This arm holds the right rear rotor of a folding drone and turns 176° under the body. From the hinge's mounting face, with its axis along -y and z up, the 23.4 mm motor base stands upright at (-115, -60.5, -6.7), a foot below it. The arm runs on an 18.9 mm disc, face 0.6 mm out, and a 7.3 mm journal reaching 2.9 mm. A pin threaded M2 from 8 mm outward pulls it in with 115 N, inside a spring of 5.1 mm bore, 5.7 mm long, that presses a sliding cam with crossed keys, 8.8 x 2 mm. Stop lugs lie 5.6 to 8.6 mm from the axis, up to 3 mm out, their outer edges 75° either side of +x. A 2.7 mm wire bundle and thin leads enter 7 mm from the axis. Thrust is 6.8 N; handling can reach 25 N. Quantity: 300,000 yearly.

Thrust turns the arm onto its open stop with 6.8 N × 115 mm = 0.78 N m and tilts its hub with 6.8 × 60.5 = 0.41 N m. Injection-moulded PA6-GF30 takes both. The halves open along the hinge, so the hub's inside comes straight from the mould; slides form the motor's pod.

The hub is about 19 mm wide, so its rim runs on the edge of the disc. A ring-shaped pocket inside lets the wires turn with the arm. One dog, about 34° wide, stays standing in it: 34 + 176 + 150 = 360, so it meets a lug at each end of travel. At 25 N it bears 25 × 115 / 7.1 = 400 N on about 7 mm², or 56 MPa.

A 5 mm boss inside the spring holds the threaded insert for the pin. The shank, 7.6 mm wide, falls from 19 to 14 mm high toward the motor, as the bending does. The wires' hole runs askew to the mould, so it is drilled.

CAD program (FreeCAD, mm):

```python
"""Rear arm right."""

import math
import FreeCAD as App
import Part
from FreeCAD import Vector

WALL, DRAFT, SEAM = 1.2, 0.6, 0.1
SHUT_OFF, ROOT_R = 3.2, WALL / 2  # the lean of edges where the halves of a mould meet, and the round in inside corners
PILOT = 1.35
BOSS = 3.8
M2 = 2
INSERT_D = 3
REAR_BEND = 155.2
REAR_FOLD = 176
HUB_D = 19.2
HUB_L = 12.3
SHANK_S = 7.2
HINGE_BORE = 7.4
FLANGE_T = 1.1
CAM_RISE = 1
CAM_REST = 0.4
SLIDER_T = 1
SLIDER_KEYS = (8.8, 2, 4)
REAR_CAM_S = 2.9
REAR_INSERT_S = 8
THRUST_DISC = (18.9, 0.6)
LEAD_WAY = 3.7
REAR_SECTOR = 75
REAR_SPRING = dict(wire=0.9, outer=6.9, active_coils=2.2, free_length=8.1, fitted_length=5.7)
REAR_SHANK = {
    -2: [(-3.6, 3.6), (-8.3, 8.3), (0.1, 2.4)], 10: [(-3.8, 3.8), (-10, 8.8), (0.3, 2.4)], 50: [(-3.8, 3.8), (-14.3, 2.1), (0.3, 2.4)],
    86: [(-3.8, 3.8), (-18.2, -3.9), (0.3, 2.4)], 102: [(-4, 4), (-19.8, -5.6), (0.03, 2)], 112: [(-4.7, 4.7), (-20, -5.7), (0, 1.6)],
    122: [(-8.2, 8.2), (-20, -5.5), (0, 1.2)],
}
REAR_SEAT, REAR_SPLIT = (127, 0, -6.7), -5
POD_D = 23.6
SEAT_T = 1.5
REAR_COVER = (11.5, 98)
COVER_T = 1
COVER_MARGIN = 0.7
CAP_SHAPE = {
    0: [(-24.8, 4), (-14, 4.3), (-9.5, 7.6), (-4.9, 11.8), (4.9, 11.8), (11.8, 4.9)],
    5.5: [(-25.1, 3.8), (-14, 4), (-9, 6.6), (-4.3, 10.2), (4.3, 10.2), (10.9, 4.6)],
    8.8: [(-25.3, 2.4), (-14, 2.8), (-8.5, 5.6), (-3.8, 7.6), (3.8, 7.6), (10.2, 4.2)],
}
CAP_SCREW = (-6.7, 3.6)
MOTOR_SCREW_R = 6.8
WIRE_HOLE_R = 8.6
ORIGIN, Z_AXIS = Vector(0, 0, 0), Vector(0, 0, 1)
HUB = App.Placement(ORIGIN, App.Rotation(Vector(1, 0, 0), -90))
SHANK = App.Placement(Vector(0, SHANK_S, 0), App.Rotation(Z_AXIS, REAR_BEND))
CAP = App.Placement(Vector(*REAR_SEAT) + Vector(0, 0, REAR_SPLIT), App.Rotation())
SLIDER_S = CAM_REST + CAM_RISE + 0.05
SPRING_S = SLIDER_S + SLIDER_T
TAPER = math.tan(math.radians(DRAFT))


def placed(shape, placement):
    return shape.transformed(placement.toMatrix())


def polygon(points):
    """A closed wire through these points."""
    return Part.makePolygon([*points, points[0]])


def loft(sections, ruled=False):
    return Part.makeLoft(sections, True, ruled, False, 8)


def inset(points, by):
    """The polygon drawn in on all sides."""
    turn = math.copysign(1, sum(a[0] * b[1] - b[0] * a[1] for a, b in zip(points, [*points[1:], points[0]])))
    moved = []
    for a, c, b in zip([points[-1], *points], points, [*points[1:], points[0]]):
        m, n = (Vector(p[1] - q[1], q[0] - p[0], 0).normalize() * turn for p, q in ((a, c), (c, b)))
        step = (m + n) * (by / (1 + m.dot(n)))
        moved.append((c[0] + step.x, c[1] + step.y))
    return moved


def oblong(length, width, x=0, y=0):
    return [(x + i * length / 2, y + j * width / 2) for i, j in ((-1, -1), (1, -1), (1, 1), (-1, 1))]


def polar(r, angle):
    return r * math.cos(math.radians(angle)), r * math.sin(math.radians(angle))


def sector(r0, r1, a0, a1, z):
    def at(r, a):
        return Vector(*polar(r, a), z)

    middle = (a0 + a1) / 2
    return Part.Wire([
        Part.Arc(at(r1, a0), at(r1, middle), at(r1, a1)).toShape(),
        Part.makeLine(at(r1, a1), at(r0, a1)),
        Part.Arc(at(r0, a1), at(r0, middle), at(r0, a0)).toShape(),
        Part.makeLine(at(r0, a0), at(r1, a0)),
    ])


def upright(points, z0, z1, draft):
    """An outline drawn from z0 to z1, narrowing on its way by the draft."""
    narrowed = inset(points, abs(z1 - z0) * math.tan(math.radians(draft)))
    return loft([polygon([Vector(x, y, z) for x, y in row]) for row, z in ((points, z0), (narrowed, z1))], True)


def brick(x0, x1, y0, y1, z0, z1, draft):
    return upright([(x0, y0), (x1, y0), (x1, y1), (x0, y1)], z0, z1, draft)


def turned(profile):
    """A half section (radius, z) revolved about Z."""
    return Part.Face(polygon([Vector(r, 0, z) for r, z in profile])).revolve(ORIGIN, Z_AXIS, 360)


def round_top(solid, r):
    """The turned solid with its upper rim rounded."""
    rims = [e for e in solid.Edges if isinstance(e.Curve, Part.Circle)]
    return solid.makeFillet(r, [max(rims, key=lambda e: e.CenterOfMass.z)])


def post(x, y, d, z0, z1, draft=0):
    """A round boss or hole of diameter d at z0, narrowing toward z1 by the draft."""
    top_r = d / 2 - abs(z1 - z0) * math.tan(math.radians(draft))
    return turned([(0, z0), (d / 2, z0), (top_r, z1), (0, z1)]).translated(Vector(x, y, 0))


def screw_boss(x, y, root, top, depth=4.5):
    """A drafted boss from root to top, and its pilot hole for a thread-forming screw."""
    way = math.copysign(1, top - root)
    return post(x, y, BOSS + 2 * TAPER * abs(top - root), root, top, DRAFT), post(x, y, PILOT, top + way, top - way * depth)


def facing(at, way):
    """A place whose z axis points that way."""
    return App.Placement(Vector(*at), App.Rotation(Z_AXIS, Vector(*way)))


def both(points):
    return [(x, side * y) for x, y in points for side in (1, -1)]


def between(table, count):
    """The table's rows at even steps of x, on curves that pass through them and never overshoot."""
    xs, rows = list(table), [[v for p in row for v in p] for row in table.values()]
    rates = [[(v - u) / (x1 - x0) for u, v in zip(a, b)] for a, b, x0, x1 in zip(rows, rows[1:], xs, xs[1:])]
    slopes = [rates[0], *([2 * p * q / (p + q) if p * q > 0 else 0 for p, q in zip(a, b)] for a, b in zip(rates, rates[1:])), rates[-1]]
    for i in range(count):
        x = xs[0] + (xs[-1] - xs[0]) * i / (count - 1)
        k = min(sum(x >= s for s in xs) - 1, len(xs) - 2)
        h = xs[k + 1] - xs[k]
        t = (x - xs[k]) / h
        row = [(1 + 2 * t) * (1 - t) ** 2 * a + t * (1 - t) ** 2 * h * p + t * t * (3 - 2 * t) * b + t * t * (t - 1) * h * q
               for a, b, p, q in zip(rows[k], rows[k + 1], slopes[k], slopes[k + 1])]
        yield x, list(zip(row[::2], row[1::2]))


def curve(poles):
    """The quadratic spline that these poles pull on; it starts and ends on the outer two."""
    spans = len(poles) - 2
    spline = Part.BSplineCurve()
    spline.buildFromPolesMultsKnots(poles, [3, *[1] * (spans - 1), 3], [float(k) for k in range(spans + 1)], False, 2)
    return spline.toShape()


def eased(points, rounds):
    """Poles for a polyline whose corners are blended over about these lengths."""
    poles = [points[0]]
    for a, c, b, r in zip(points, points[1:], points[2:], rounds):
        before, after = (c + (p - c) * (0.42 * math.tanh(r / 0.42 / (p - c).Length)) for p in (a, b))
        poles += [before, c, after]
    return [*poles, points[-1]]


def drilled(part, holes):
    """The part with holes (place of the mouth, diameter, depth) that end in the drill's point."""
    drills = [placed(turned([(0, -0.3), (d / 2, -0.3), (d / 2, depth - 0.3 * d), (0, depth)]), mouth) for mouth, d, depth in holes]
    return part.cut(drills).removeSplitter()


def shank_rows(table):
    """For each station: its sizes, and a function that places (y, z) in the leaning section."""
    for x, ((y0, y1), (z0, z1), (lean, bevel)) in between(table, 42):
        yield y0, y1, z0, z1, bevel, lambda y, z: Vector(x, y - lean * (z - (z0 + z1) / 2), z)


def shank(table):
    sections = []
    for y0, y1, z0, z1, bevel, at in shank_rows(table):
        ridge, fall = (y0 + y1) / 2, 0.13 * ((y1 - y0) / 2 - bevel)
        upper, lower = ([at(y1, z + way * bevel), at(y1 - bevel, z + way * fall), at(ridge, z), at(y0 + bevel, z + way * fall), at(y0, z + 1.4 * way * bevel)]
                        for z, way in ((z1, -1), (z0, 1)))
        poles = eased([*upper, *lower[::-1]], [0.8] * 8)
        sections.append(Part.Wire([curve(poles), Part.makeLine(poles[-1], poles[0])]))
    return loft(sections)


def layer(table, outer, inner):
    """What lies between two depths under the shank's rear face; a negative inner depth counts from its front face."""
    sections = []
    for y0, y1, z0, z1, _, at in shank_rows(table):
        near, far = y1 - outer, y1 - inner if inner > 0 else y0 - inner
        sections.append(polygon([at(near, z0), at(near, z1), at(far, z1), at(far, z0)]))
    return loft(sections)


def hatch(table, span, by, skew=0):
    """The outline of the wire channel's cover, drawn in by so much and carried through the shank with draft, along the mould's pull."""
    rows = [(x, z0 + bevel + COVER_MARGIN, z1 - bevel - COVER_MARGIN) for x, (_, (z0, z1), (_, bevel)) in table.items() if span[0] + 8 < x < span[1] - 5]
    ends = [min(between(table, 125), key=lambda row: abs(row[0] - x))[1] for x in span]
    first, last = ((x, z0 + bevel + COVER_MARGIN, z1 - bevel - COVER_MARGIN) for x, (_, (z0, z1), (_, bevel)) in zip(span, ends))
    rows = [first, rows[0], rows[-1], last]
    points = [*((x, z) for x, z, _ in rows), *((x, z) for x, _, z in rows[::-1])]
    rear = table[rows[1][0]][0][1]
    slant = math.tan(math.radians(skew))
    return loft([polygon([Vector(x + slant * dy, rear + dy, z) for x, z in inset(points, by - 1.5 * TAPER * dy)]) for dy in (8, -10)], True)


def channel(table, span, skew=0, r=0):
    """The wire channel and the seat of its cover. r rounds the corners of its floor."""
    trough = layer(table, 0.5, -WALL).common(hatch(table, span, 0.7, skew)).Solids[0]
    if r:
        floor = min(trough.Faces, key=lambda f: f.CenterOfMass.y)
        trough = trough.makeFillet(r, [e for e in floor.Edges if e.Length > 20])
    return [layer(table, -1, COVER_T).common(hatch(table, span, -0.05, skew)), trough]


def motor_holes():
    """In the seat of a pod: for the screws, the shaft's clip and the wires."""
    return [*((*polar(MOTOR_SCREW_R, 120 * k), M2 + 0.4) for k in range(3)), (0, 0, 7), (-WIRE_HOLE_R, 0, 3)]


def slider_bore(mouth, floor, turn, cam):
    """The bore for a hinge's journal, sliding cam and spring, with four slots for the cam's keys."""
    slots = upright(oblong(SLIDER_KEYS[0] + 0.3, SLIDER_KEYS[1] + 0.25), mouth - 1, cam + SLIDER_S + SLIDER_KEYS[2] + CAM_RISE, DRAFT)
    bore = post(0, 0, HINGE_BORE + 0.02, mouth - 1, floor, DRAFT)
    return bore.fuse([slots.rotated(ORIGIN, Z_AXIS, turn), slots.rotated(ORIGIN, Z_AXIS, turn + 90)])


def link_hole():
    """From the rear arm's channel into its hub, for the wires: (place of the mouth, diameter, depth)."""
    return SHANK * facing((REAR_COVER[0] + 2.4, 1.2, -0.9), (-1, -0.2, 0)), LEAD_WAY, 7


def tail_section(z):
    """The drafted way of the wires into the pod, at height z; its two inward corners are round."""
    tail = CAP_SHAPE[0][0][0]
    by = (z + 11) * TAPER
    side = [(tail - 4.4, -1.4), (-14, -2.4), (-8, -5)]
    corners = inset([*side, *((x, -y) for x, y in side[::-1])], by)
    end, wide = corners[0], corners[2]
    bx, by_y = side[1]
    a0, a1 = (90 + math.degrees(math.atan2(q[1] - p[1], q[0] - p[0])) for p, q in zip(side, side[1:]))
    q0, q1 = ((bx + u, by_y + v) for u, v in (polar(by, a0), polar(by, a1)))

    def line(p, q):
        return Part.makeLine(Vector(p[0], p[1], z), Vector(q[0], q[1], z))

    def across(p):
        return p[0], -p[1]

    return Part.Wire([
        line(wide, q1),
        Part.makeCircle(by, Vector(bx, by_y, z), Z_AXIS, a1, a0),
        line(q0, end),
        line(end, across(end)),
        line(across(end), across(q0)),
        Part.makeCircle(by, Vector(bx, -by_y, z), Z_AXIS, 360 - a0, 360 - a1),
        line(across(q1), across(wide)),
        line(across(wide), wide),
    ])


def rear_pod_room():
    bosses = [screw_boss(x, y, -REAR_SPLIT - 1, 0, 4.1) for x, y in both([CAP_SCREW])]
    room = round_top(post(0, 0, POD_D - 2 * WALL, -1, -REAR_SPLIT - SEAT_T, DRAFT), ROOT_R)
    room = room.fuse(loft([tail_section(-9), tail_section(3.3)], True))
    room = room.cut([boss for boss, _ in bosses])
    room = room.fuse([*(post(u, v, d, 3, -REAR_SPLIT + 0.5) for u, v, d in motor_holes()), *(pilot for _, pilot in bosses)])
    return placed(room.removeSplitter(), SHANK * CAP)


def rear_seats():
    """What is cut off the rear arm for its motor and its tip cap."""
    return [placed(seat, SHANK * CAP) for seat in (post(0, 0, POD_D + 0.5, -REAR_SPLIT, 45, -8),
                                                   brick(CAP_SHAPE[0][0][0] - SEAM, 20, -20, 20, 0, -40, -SHUT_OFF))]


def rear_arm_moulding():
    floor = REAR_CAM_S + SPRING_S + REAR_SPRING["fitted_length"]
    dog, r = 360 - REAR_SECTOR, HUB_D / 2

    pocket = turned([(5.3, -1), (r - 0.82, -1), (r - 0.93, SHANK_S), (7.6, 9.8), (5.45, 11.1)])
    pocket = pocket.cut(loft([sector(4, 10, REAR_SECTOR + REAR_FOLD + by, dog - by, s) for s, by in ((THRUST_DISC[1] - 0.3, 0), (12, -1.4))], True))
    pocket = pocket.fuse(post(0, 0, 10.8, -1, FLANGE_T + 0.2))
    way = upright([(-5.6, -5.2), (-6.7, -5.2), (-8.4, -1.6), (-8.4, 1.6), (-6.7, 5.2), (-5.6, 5.2)], 5, 18, DRAFT)
    pocket = pocket.fuse(way.common(placed(layer(REAR_SHANK, -3, -WALL), HUB.inverse() * SHANK))).removeSplitter()

    bore = slider_bore(FLANGE_T, floor, REAR_FOLD / 2, REAR_CAM_S)
    bore = bore.cut(post(0, 0, 5, floor + 0.5, REAR_INSERT_S, DRAFT))
    bore = bore.fuse(post(0, 0, INSERT_D, 5, floor + 0.3)).removeSplitter()

    hub = round_top(turned([(0, THRUST_DISC[1]), (r + 0.05, THRUST_DISC[1]), (r + 0.2, HUB_L), (0, HUB_L)]), 4.2)
    arm = placed(shank(REAR_SHANK), SHANK).fuse([placed(hub, HUB), placed(post(0, 0, POD_D, 0, -REAR_SPLIT), SHANK * CAP)]).removeSplitter()
    arm = arm.cut(rear_seats()).removeSplitter()
    cuts = [placed(cut, SHANK) for cut in channel(REAR_SHANK, REAR_COVER, REAR_BEND - 180, ROOT_R)]
    return arm.cut([*cuts, rear_pod_room(), placed(pocket, HUB), placed(bore, HUB)]).removeSplitter()


def make_rear_arm_left():
    return drilled(rear_arm_moulding(), [link_hole()])


result = make_rear_arm_left().mirror(ORIGIN, Vector(0, 1, 0))
Part.show(result)
```
